- Front half of the shell round a humanoid's right upper arm.
- Datum: arm axis at the shoulder yaw flange; x outward, y back, z up.
- Top: closes round a fixed ring of 34 mm radius between z = −3 and −8.
- Frame: a spar whose front face is y = −12, with through holes for 2.9 mm screws from behind at x = 12, z = −92 and −128.
- Elbow axis: y = −20, z = −200, with a drive 58 mm across on it.
- The forearm's socket turns round that axis at a radius of 34.8 mm, between cheeks at x = ±35. At full bend only 30° remain between the two arms.
- Rear half: 0.6 mm seam, on the arm's axis above and on the elbow's below.
- Light knocks. 100 a year.

The fold at the elbow decides the front of this cover. Half of the remaining 30° belongs to each arm, so the lower front is cut off along a plane 15° from the arm's axis. The forearm can then close against it.

At the elbow the shell becomes half a barrel of 34 mm radius. It runs 0.8 mm inside the forearm's socket and 0.6 mm inside each cheek. The seam follows the arm's axis at the top and steps 20 mm forward lower down, so that it splits the barrel on the elbow's own axis. At the top the inner radius is 34.5 mm, and the fixed ring centres the cover.

Two pillars meet the spar and take the screws from behind, so the front stays plain. The wall is 2.5 mm of sintered PA12, painted.

The model, in build123d:

```python
"""Right front arm cover. Origin on the arm's axis at the shoulder yaw flange; here x points inward, so the screws lie at x = -12."""

import math
from bisect import bisect
from functools import cache
from itertools import accumulate
from build123d import *

UPPER_ARM = 200  # from the shoulder yaw flange down to the elbow's axis
ELBOW_OFFSET = 20  # the elbow lies ahead of both arm axes
WALL = 2.5  # of every cover
SEAM = 0.6  # between two covers
DRAFT = 1  # degrees, on the moulded covers; their pins have 0.6
UPPER_ARM_ROWS = [
    (-UPPER_ARM, -34, 34, -30, 12, 4.4), (-172, -34.3, 34.3, -30, 24, 4.6), (-142, -35, 35, -36, 35, 2.6),
    (-112, -37, 37, -37, 37, 2), (-3, -37, 37, -37, 37, 2)]
ELBOW_R = 34
ELBOW_SLOT = 35
ELBOW_FOLD = 15  # half the angle left between the arms at full bend
PITCH = {2: 0.4, 2.5: 0.45, 3: 0.5, 4: 0.7, 5: 0.8, 6: 1, 8: 1.25}
CLEARANCE = {2: 2.4, 2.2: 2.6, 2.5: 2.9, 2.9: 3.4, 3: 3.4, 4: 4.5, 4.2: 4.8, 5: 5.5, 6: 6.6, 8: 9}
COUNTERBORE = {2: 4.4, 2.2: 4.6, 2.5: 5.1, 2.9: 6.2, 3: 6.2, 4: 7.8, 4.2: 8.6, 5: 9.4, 6: 11, 8: 14.5}
LENGTHS = (4, 5, 6, 8, 10, 12, 14, 16, 18, 20, 22, 25, 28, 30, 35, 40, 45, 50)
TAPPING_LENGTHS = (6.5, 9.5, 13, 16, 19, 22, 25, 32, 38)
X, Y, Z = Vector(1, 0, 0), Vector(0, 1, 0), Vector(0, 0, 1)


def sin(angle):
    return math.sin(math.radians(angle))


def cos(angle):
    return math.cos(math.radians(angle))


def tan(angle):
    return math.tan(math.radians(angle))


def outline(corners):
    """A face in XY from corners (u, v) or (u, v, radius); a negative radius is a chamfer."""
    edges, ends = [], []
    for before, corner, after in zip([corners[-1], *corners], corners, [*corners[1:], corners[0]]):
        point = Vector(corner[:2])
        back, on = (Vector(before[:2]) - point).normalized(), (Vector(after[:2]) - point).normalized()
        radius, half = corner[2] if len(corner) > 2 else 0, back.get_angle(on) / 2
        run = radius * cos(half) / sin(half) if radius > 0 else -radius
        middle = point + (back + on).normalized() * (radius / sin(half) - radius) if radius > 0 else None
        ends.append((point + back * run, middle, point + on * run))
    for (start, middle, end), following in zip(ends, [*ends[1:], ends[0]]):
        if (end - start).length > 1e-6:
            edges.append(Edge.make_line(start, end) if middle is None else Edge.make_three_point_arc(start, middle, end))
        if (following[0] - end).length > 1e-6:
            edges.append(Edge.make_line(end, following[0]))
    return Face(Wire(edges))


def prism(face, axis, start, end):
    """A sketch drawn out along an axis. Its u and v are y and z for X, x and z for Y, x and y for Z."""
    plane = Plane.YZ if axis == X else Plane.XZ if axis == Y else Plane.XY
    return Solid.extrude(face.moved(Location(plane)).translate(axis * start), axis * (end - start))


def rod(at, way, d, start, end):
    """A cylinder on the line through a point, between two distances along it."""
    return Solid.make_cylinder(d / 2, end - start, Plane(Vector(at) + way * start, z_dir=way))


def taper(at, way, d, start, end, draft=0.6):
    """The same with draft: it grows from d at its start."""
    return Solid.make_cone(d / 2, d / 2 + (end - start) * tan(draft), end - start, Plane(Vector(at) + way * start, z_dir=way))


def turned(profile, at=(0, 0, 0), way=Z):
    """A solid of revolution from corners (radius, height) or (radius, height, fillet)."""
    return Solid.revolve(outline(profile).moved(Location(Plane.XZ)), 360, Axis.Z).moved(Location(Plane(at, z_dir=way)))


def point_in(place, point):
    return (place * Pos(point)).position


def way_in(place, way):
    return point_in(place, way) - place.position


def join(*solids):
    add(list(solids), clean=False)


def cut(*solids):
    add(list(solids), mode=Mode.SUBTRACT, clean=False)


def keep(solid):
    add(solid, mode=Mode.INTERSECT, clean=False)


def evenly(rows, count):
    """Rows at even steps, on curves that pass through the given rows and never overshoot them."""
    steps = [math.hypot(b[0] - a[0], max(abs(v - u) for u, v in zip(a[1:], b[1:]))) for a, b in zip(rows, rows[1:])]
    rates = [[(v - u) / h for u, v in zip(a, b)] for a, b, h in zip(rows, rows[1:], steps)]
    slopes = [rates[0], *([2 * p * q / (p + q) if p * q > 0 else 0 for p, q in zip(a, b)] for a, b in zip(rates, rates[1:])), rates[-1]]
    out = []
    for i in range(count):
        s, k = i * sum(steps) / (count - 1), 0
        while k < len(steps) - 1 and s > steps[k]:
            s, k = s - steps[k], k + 1
        t, h = s / steps[k], steps[k]
        out.append([(1 + 2 * t) * (1 - t) ** 2 * a + t * (1 - t) ** 2 * h * p + t * t * (3 - 2 * t) * b + t * t * (t - 1) * h * q
                    for a, b, p, q in zip(rows[k], rows[k + 1], slopes[k], slopes[k + 1])])
    return out


def neighbours(rows):
    return [(rows[max(k - 1, 0)], row, rows[min(k + 1, len(rows) - 1)]) for k, row in enumerate(rows)]


def oval(z, x0, x1, y0, y1, fullness, widest=None, draft=0):
    """One section of an oval body, as a front and a rear spline; both lean in from the widest line by the draft."""
    x, y, half, edges = (x0 + x1) / 2, (y0 + y1) / 2 if widest is None else widest, (x1 - x0) / 2, []
    for high in (y1 - y, y0 - y):
        rise = [high * abs(sin(t % 180)) ** (2 / fullness) for t in range(181)]
        fine = [Vector(x + (half - abs(v) * tan(draft)) * math.copysign(abs(cos(t)) ** (2 / fullness), cos(t)), y + v, z) for t, v in enumerate(rise)]
        run = [0, *accumulate((b - a).length for a, b in zip(fine, fine[1:]))]
        spots = [(bisect(run, run[-1] * k / 10) - 1, run[-1] * k / 10) for k in range(1, 10)]
        points = [fine[0], *(fine[i] + (fine[i + 1] - fine[i]) * ((s - run[i]) / (run[i + 1] - run[i])) for i, s in spots), fine[-1]]
        ways = [Vector(-sin(draft), math.copysign(cos(draft), way * high)) * (run[-1] / 10) for way in (1, -1)]
        edges.append(Edge.make_spline(points, ways, parameters=list(range(11)), scale=False))
    return Wire(edges)


def oval_body(rows, wall=0.0, count=14, draft=0):
    """A smooth solid through oval rows; with a wall, the room inside it, which runs past open ends."""
    rows = evenly(rows, count)
    if wall:
        inner = [[row[0], *(row[i] + wall * math.hypot(1, (b[i] - a[i]) / (b[0] - a[0])) * (1 if i % 2 else -1) for i in range(1, 5)), *row[5:]]
                 for a, row, b in neighbours(rows)]
        inner[0][0] -= 0.5
        inner[-1][0] += 0.5
        rows = [row for row in inner if min(row[2] - row[1], row[4] - row[3]) > 12]
    return Solid.make_loft([oval(*row, draft=draft) for row in rows])


class Bolts:
    """A set of screws: points on the joint face, the way to their heads, the grip under the heads and the depth of the counterbores."""

    def __init__(self, points, way, size, grip, sink=0.0, kind="Cap screw", bite=1.5):
        self.points, self.way, self.size, self.grip, self.sink, self.kind, self.bite = [Vector(p) for p in points], way, size, grip, sink, kind, bite
        self.length = min(n for n in (TAPPING_LENGTHS if kind == "Tapping screw" else LENGTHS) if n >= grip + bite * size)

    def moved(self, place):
        return Bolts([point_in(place, p) for p in self.points], way_in(place, self.way), self.size, self.grip, self.sink, self.kind, self.bite)

    def rods(self, d, start, end):
        return [rod(p, self.way, d, start, end) for p in self.points]

    def clearance(self):
        if self.kind == "Countersunk screw":  # its grip runs to the top of its head
            r, top, rim = CLEARANCE[self.size] / 2, self.grip + self.sink, 1.12 * self.size + self.sink
            return [turned([(0, -0.5), (r, -0.5), (r, top - rim + r), (rim, top), (0, top)], p, self.way) for p in self.points]
        holes = self.rods(CLEARANCE[self.size], -0.5, self.grip + 0.5)
        return holes + self.rods(COUNTERBORE[self.size], self.grip, self.grip + self.sink) if self.sink else holes

    def tapped(self, depth=0.0):
        """The thread, and under it the tap drill's hole; in plastic, the pilot hole. With a depth, a thread right through."""
        if depth:
            return self.rods(self.size, -depth, 0.5)
        if self.kind == "Tapping screw":
            return self.rods(round(0.78 * self.size, 1), self.grip - self.length - 1, 0.5)
        thread = math.ceil(2 * (self.length - self.grip + 1.5 * PITCH[self.size])) / 2
        return self.rods(self.size, -thread, 0.5) + self.rods(self.size - PITCH[self.size], -thread - 2 * PITCH[self.size], 0)

    def threads(self):
        """The same holes as a bought part lists them."""
        depth = self.length - self.grip + 1.5 * PITCH[self.size]
        return [{"male": False, "d": self.size, "pitch": PITCH[self.size], "from": list(p), "to": list(p - self.way * depth)} for p in self.points]

    def bosses(self, start=0.0):
        """Pillars in a cover, under the screws' heads."""
        return self.rods(COUNTERBORE[self.size] + 3.2, start, 170)

    def pillars(self):
        """Pillars in a cover, for the screws' tips."""
        return self.rods(2.5 * self.size, -170, 0)

    def moulded_bosses(self):
        """With draft: a slim foot, and a tube round the well."""
        step, d = max(self.grip - 3, 0), COUNTERBORE[self.size] + 3.2
        return [taper(p, self.way, d, step, 170, DRAFT) for p in self.points] + [taper(p, self.way, 2 * self.size, 0, step + 1) for p in self.points if step]

    def wells(self):
        """Down a moulded boss, to the screws' heads."""
        return [taper(p, self.way, COUNTERBORE[self.size], self.grip, 170) for p in self.points]


def ties(points, way, frame=0.0):
    """Thread-forming screws from one half of a cover into the other, through a frame of that thickness."""
    return Bolts(points, way, 2.9, frame + 3, 170, "Tapping screw", 2.2)


@cache
def upper_arm_body(wall=0.0):
    centre = (0, -ELBOW_OFFSET, -UPPER_ARM)
    fold = outline([(-ELBOW_OFFSET + 1 + wall, -UPPER_ARM), (-ELBOW_OFFSET + 1 + wall - 110 * sin(ELBOW_FOLD), 110 * cos(ELBOW_FOLD) - UPPER_ARM), (-90, -UPPER_ARM - 5)])
    barrel = rod(centre, X, 2 * (ELBOW_R - wall), 0.6 - ELBOW_SLOT - wall, ELBOW_SLOT - 0.6 + wall)
    return oval_body(UPPER_ARM_ROWS, wall, 12).cut(prism(fold, X, -50, 50)).fuse(barrel)


UPPER_ARM_TIES = ties([(12, -12, z) for z in (-92, -128)], Y, 24)  # screwed from behind


def upper_arm_cover(way, bosses, holes):
    """The halves part on the arm's axis, and lower down on the elbow's."""
    gap = way.Y * SEAM / 2
    half = prism(outline([(gap, 10), (gap, -140), (gap - ELBOW_OFFSET, -172), (gap - ELBOW_OFFSET, -260), (way.Y * 90, -260), (way.Y * 90, 10)]), X, -60, 60)
    with BuildPart() as part:
        join(upper_arm_body())
        keep(half)
        cut(upper_arm_body(WALL).cut(*bosses), *holes)
    return part.part


def make_left_front_arm_cover():
    return upper_arm_cover(-Y, UPPER_ARM_TIES.pillars(), UPPER_ARM_TIES.tapped())


def both_sides(**angles):
    return {f"{side} {name.replace('_', ' ')}": angle for side in ("left", "right") for name, angle in angles.items()}


def grip(angle):
    return both_sides(index_finger=angle, middle_finger=angle, ring_finger=angle, little_finger=angle, thumb=min(angle, 0) / 6, thumb_swing=min(angle, 0))


piece = make_left_front_arm_cover()

with BuildPart() as part:
    join(piece.mirror(Plane.YZ))

result = part.part
```
